The forearm roll of a welding robot is driven by a 9 mm wide HTD 5M belt, from a motor pulley of 28 teeth. Design the driven pulley, for a reduction of 11:7.

It sits on the end of a hollow steel tube, 54.94 mm across, with a flat 0.5 mm deep over its last 11.5 mm. Cables run through the tube, so nothing may enter it. Measured from the tube's end, the belt runs between 0.5 and 9.5 mm, and fixed screw heads begin at 12.8 mm, on a 74 mm circle. The motor pulley guides the belt on the side of the tube's end; yours must guide it on the other. The motor can bring up to 6 N m here, in both directions, at up to 1,810 rpm. It runs dry under a cover. We build 500 robots a year, with one each.

28 × 11 / 7 gives 44 teeth, so the pulley is 68.9 mm across its teeth. With a 55 mm bore it is a ring, with 4.8 mm of metal under the grooves.

That is too thin for a keyway, and the load is small: 6 N m at the bore's radius is 6 / 0.0275 = 218 N. An M4 set screw on the tube's flat carries it. The screw is 4 mm long, so it ends below the groove roots and clear of the belt.

The ring is turned from 75 mm bar in 6061-T6, grooved on the mill and anodised against wear. One flange, 72.9 mm across, guides the belt on the side away from the tube's end. With the motor pulley's flange it leaves a 10 mm track for the 9 mm belt. The pulley is 12 mm wide over its boss, which keeps it clear of the screw heads.

The part in CadQuery (millimetres):

```python
"""Driven pulley of the forearm's roll (J4). The tube's end is at z = 11.5, and the brief's distances run down from there, past the flange's outer face at z = 0."""

from math import acos, atan2, cos, hypot, pi, radians, sin, sqrt
import cadquery as cq

BELT_PITCH = 5
BELT_LINE = 0.57
GROOVE_ROOT, GROOVE_DEEP, TOOTH_TIP, TIP_ASIDE = 1.63, 2.16, 0.48, 2.14  # HTD 5M groove: radius, depth, tip radius and its centre from the middle
PULLEY_WIDE, PULLEY_RIM, PULLEY_BOSS, PULLEY_FLARE = 11.5, 1.5, 0.5, 0.4  # the two flanges of a drive leave a track of 10
TEETH, BORE, TAP = 44, 55, 4


def swung(spots, angle):
    """Spots, turned about their origin."""
    c, s = cos(radians(angle)), sin(radians(angle))
    return [(u * c - v * s, u * s + v * c) for u, v in spots]


def turned(profile):
    """A body of revolution about Z, from diameters and heights."""
    return cq.Workplane("XZ").polyline([(d / 2, z) for d, z in profile]).close().revolve(360, (0, 0, 0), (0, 1, 0))


def pulley_groove(rim):
    """One groove of the HTD 5M outline, on +x: tip arc, root arc, tip arc."""
    tip = sqrt((rim - TOOTH_TIP) ** 2 - TIP_ASIDE ** 2)
    root = rim - GROOVE_DEEP + GROOVE_ROOT
    come = -pi / TEETH
    go = atan2(TIP_ASIDE, root - tip) - acos((TOOTH_TIP + GROOVE_ROOT) / hypot(root - tip, TIP_ASIDE))
    side = [(tip + TOOTH_TIP * cos(a), -TIP_ASIDE + TOOTH_TIP * sin(a)) for a in (come, (come + go) / 2, go)]
    side.append((root - GROOVE_ROOT * cos(go), -GROOVE_ROOT * sin(go)))
    return [*side, (root - GROOVE_ROOT, 0), *[(u, -v) for u, v in reversed(side)]]


def pulley_teeth(rim):
    """The HTD 5M outline, with a groove on +x."""
    groove = pulley_groove(rim)
    teeth = cq.Workplane("XY", origin=(0, 0, PULLEY_RIM)).moveTo(*swung(groove, -360 / TEETH)[-1])
    for k in range(TEETH):
        p = swung(groove, 360 * k / TEETH)
        teeth = (
            teeth.lineTo(*p[0]).threePointArc(p[1], p[2])
            .lineTo(*p[3]).threePointArc(p[4], p[5])
            .lineTo(*p[6]).threePointArc(p[7], p[8])
        )
    return teeth.close().extrude(PULLEY_WIDE - PULLEY_RIM)


rim = TEETH * BELT_PITCH / (2 * pi) - BELT_LINE
d = round(2 * rim, 2)

flange = turned([
    (0, -PULLEY_BOSS), (BORE + 2.5, -PULLEY_BOSS), (BORE + 2.5, 0), (d + 4, 0),
    (d + 4, PULLEY_RIM - PULLEY_FLARE), (d + 1, PULLEY_RIM), (0, PULLEY_RIM),
])
inside = turned([
    (0, PULLEY_WIDE), (BORE + 1, PULLEY_WIDE), (BORE, PULLEY_WIDE - 0.5),
    (BORE, 0.3 - PULLEY_BOSS), (BORE + 0.6, -PULLEY_BOSS), (0, -PULLEY_BOSS),
])
# the tapped hole goes through the +y wall only
tap = cq.Workplane("XZ", origin=(0, 0, (PULLEY_WIDE + PULLEY_RIM) / 2)).circle(TAP / 2).extrude(-(rim + 1))

result = flange.union(pulley_teeth(rim)).cut(inside).cut(tap)
```
